- This pipe stands in a bath of molten paraffin wax at 65 °C, with traces of xylene. Vacuum draws the wax out through it and air pressure sends it back.
- Datum: the outlet plug's axis at the outer face of the bath's rear wall.
- The plug is 316 stainless. Its stub reaches 10 mm forward from the datum and is bored 8.1 mm. At the datum the bore steps down to 6 mm.
- The bath's inner floor lies 143.8 mm below the axis. Inside, the bath is 109.6 mm wide and 354.6 mm long.
- 3.75 L has to pass in 300 s, through a bore of at least 5 mm. Little wax may stay behind.
- 1,200 are needed a year.

The outlet is high in the rear wall and the wax has to be taken from the floor, so the pipe runs forward and then down. It is one length of 8 x 6 mm tube with a single bend, because a joint could let air into the suction. 316 stands the wax and xylene and welds to the plug.

The first 25 mm are straight: 10 sit in the stub and 15 leave room for the weld. The bend has a 40 mm radius, so its outer side stretches by only 4 / 40 = 10%.

The mouth ends 4 mm above the floor. That leaves 110 x 355 x 4 mm = 0.16 L behind. The gap round the mouth is π x 6 x 4 = 75 mm², against 28 mm² in the bore, so it doesn't choke the flow. At 12.5 ml/s the wax moves at 0.44 m/s.

The part in CadQuery (millimetres):

```python
"""Dip pipe."""

import cadquery as cq

T_TANK = 1.21
Z_PLUG = 145
PIPE_D, PIPE_BORE = 8, 6
DIP_RUN, DIP_R, DIP_CLEAR = 25, 40, 4

floor = T_TANK

path = (
    cq.Workplane("YZ")
    .moveTo(0, 0)
    .lineTo(-DIP_RUN, 0)
    .tangentArcPoint((-DIP_RUN - DIP_R, -DIP_R), relative=False)
    .lineTo(-DIP_RUN - DIP_R, floor + DIP_CLEAR - Z_PLUG)
)

result = cq.Workplane("XZ").circle(PIPE_D / 2).circle(PIPE_BORE / 2).sweep(path)
```
